A robot vacuum's camera looks up through its lid, and needs a collar that fills the gap round the lens, hides the inside and draws the eye to it. Heights count from the top of the lid's deck, which is 2.5 mm thick and has a 14 mm hole. The lens, 7 mm in diameter, rises through that hole during assembly and ends at +1.6. Above it lies a cover glass 15 mm across, with its underside at +3.3. The ring that holds the glass leaves room 18.9 mm across up to +2.7, and 15.3 mm above that. The ring's own 14 mm opening ends at +4.5, and the collar must not narrow the view through it. It carries no load; 200,000 are needed a year.

The collar has to draw the eye, centre itself and stay out of the picture. I mould it in ABS, which takes chrome plating well.

A flange 18.6 mm across and 1.2 thick lies on the deck and gives room for glue. Under it, a spigot 13.8 mm across and 1 deep centres the piece in the 14 mm hole. The bore is 7.8 mm, which leaves 0.4 all round the lens, and it flares to 9 mm at the bottom so that the rising lens finds its way in.

From the bore the bright face opens to 13.6 mm at +3.0, which is 0.3 under the glass. A rim at +3.3 would leave no gap, and the glue under the flange and the plating would make it push the glass up. Seen from the middle of the lens, the ring's opening cuts the view at 67 degrees from the axis (7 over 2.9). The cone's rim lies at 78 degrees (6.8 over 1.4), so it stays outside the view. Its reflection does not: the glass's underside mirrors the bright face into the picture from 46 degrees outward (3.9 over 3.8), where lamps overhead can show as ghosts. The glass needs an anti-reflective coating on both faces to weaken them; whether the camera can live with what is left is still open. The outside is 15 mm across at the top and clears the ring's bore.

The model, in build123d:

```python
"""Camera cone. A spigot centres it in the deck; the lens enters by a lead-in.
z counts from the floor under the robot; the top of the deck is at z = 74."""

from build123d import *

PLATE_Z = 77
GLASS_T = 3
DECK_TOP = PLATE_Z - GLASS_T
ISLAND_Z = 78.5
CONE_D = 14
LENS_D = 7


def outline(points, radius=0):
    """A polygon. A third number in a point is that corner's radius."""
    with BuildSketch() as sketch:
        area = sum(a[0] * b[1] - a[1] * b[0] for a, b in zip(points, [*points[1:], points[0]]))
        Polygon(*[p[:2] for p in (points if area > 0 else points[::-1])], align=None)
        for x, y, *own in points:
            if r := own[0] if own else radius:
                fillet(sketch.vertices().sort_by_distance((x, y, 0))[0], r)
    return sketch.sketch


def turned(profile, at=(0, 0)):
    """A profile of (radius, z) revolved about an upright axis."""
    return Pos(*at) * Rot(Z=-90) * Solid.revolve(Plane.XZ * outline(profile).face(), 360, Axis.Z)


lip, bore, spigot = ISLAND_Z - 1.5, LENS_D / 2 + 0.4, CONE_D / 2 - 0.1  # the lip stays 0.3 under the cover glass, for glue and plating
with BuildPart() as cone:
    add(turned([(bore + 0.6, DECK_TOP), (spigot - 1.1, DECK_TOP), (spigot - 1, DECK_TOP - 1), (spigot - 0.25, DECK_TOP - 1), (spigot, DECK_TOP - 0.6), (spigot, DECK_TOP), (9.3, DECK_TOP), (9.3, DECK_TOP + 1.2),
                (CONE_D / 2 + 0.55, DECK_TOP + 1.2), (CONE_D / 2 + 0.5, lip), (CONE_D / 2 - 0.2, lip), (bore, DECK_TOP + 1.2), (bore, DECK_TOP + 0.6)]))

result = cone.part
```
